- End cushion inside the tube of an electric push rod, one at each end of travel.
- Seat: a flat ring face, clear from 33 to 39.9 mm diameter at the tighter end. The wall around it is 41 mm across at the front; at the rear it is wider for 5 mm from the seat, then 40 mm.
- A 32 mm rod passes through the front cushion. A 32.5 mm nut enters the rear one.
- A steel ring face, 32.6 to 38.5 mm across, strikes it squarely at 86 mm/s with 2.8 J.
- At the end of the normal stroke that face is 10 mm from the seat. At least 3 mm of this must stay free for braking.
- At the rear, the nut stands 3.4 mm ahead of the striking face and must not hit the seat.
- Grease is present.
- 600 a year.

The cushion has to stop 2.8 J in a narrow ring without letting the nut reach the seat. I cut it from 6 mm NBR sheet of 90 Shore A; this rubber stands grease, and a flat ring needs no mould.

It measures 33 mm inside and 39 mm outside. The bore clears the rod by 0.5 mm and the nut by 0.25 mm all round, and 0.5 to 1 mm is left outside at the tightest places for the rubber to bulge. Each cushion is glued to its seat, centred with a plug in its bore: a loose one could lie 0.5 mm off centre at the rear, where the nut has only 0.25 mm.

At 6 mm thick it leaves 4 mm free for braking. The nut's tail then has 6 - 3.4 = 2.6 mm before it touches the seat. Stopping within 2 mm means a mean force of 2.8 J / 0.002 m = 1.4 kN, or 4.5 MPa on the 309 mm² that the steel face covers, from 33 to 38.5 mm across. The peak, estimated at 3.5 kN, is still to be tested.

The model, in FreeCAD:

```python
"""Buffer."""

import FreeCAD as App
import Part
from FreeCAD import Vector

BUFFER = (33, 39, 6)  # 90 Shore A


def ring(bore, outside, length):
    """A plain ring."""
    return Part.makeCylinder(outside / 2, length).cut(Part.makeCylinder(bore / 2, length))


result = ring(*BUFFER)
Part.show(result)
```
